A flat seal is wanted between a robot's cast base and the thin steel disc that closes it from below. The machined seat is a ring from 246 mm to 290 mm diameter, and the disc is 286 mm. Twelve M5 screws on a 268 mm circle pass through the joint and pull the disc up until 1.6 mm is left for the seal. It must keep out hose water and wet concrete dust, with no oil and no pressure behind it, and survive being opened for cable work. Yearly need is 1,500.

With water and dust but no oil, EPDM is the right rubber. A sheet of 2 mm squeezed to 1.6 is compressed by 20 %. That closes over a milled face, yet does not push a thin disc out of shape between screws.

The ring runs from 246 to 286 mm, the full overlap of seat and disc. It is one closed piece, so there is no joint to leak. The 5.5 mm screw holes leave 8 mm of rubber on the inside, and that unbroken band does the sealing.

A steel-rule die cuts outline and holes in one stroke. It is a cheap tool, and it suits 1,500 a year better than a mould, since the part has no shape in its thickness.

The model, in OpenSCAD:

```openscad
// Bottom gasket.

$fn = 96;

gasket = 2;
bottom_cover = 286;
bottom_opening = 246;
bottom_screws = 12;
screw_circle = 268;
screw_hole = 5.5;

linear_extrude(gasket)
    difference() {
        circle(d = bottom_cover, $fn = 360);
        circle(d = bottom_opening, $fn = 360);
        for (k = [0 : bottom_screws - 1])
            rotate((k + 0.5) * 360 / bottom_screws)
                translate([screw_circle / 2, 0])
                    circle(d = screw_hole);
    }
```
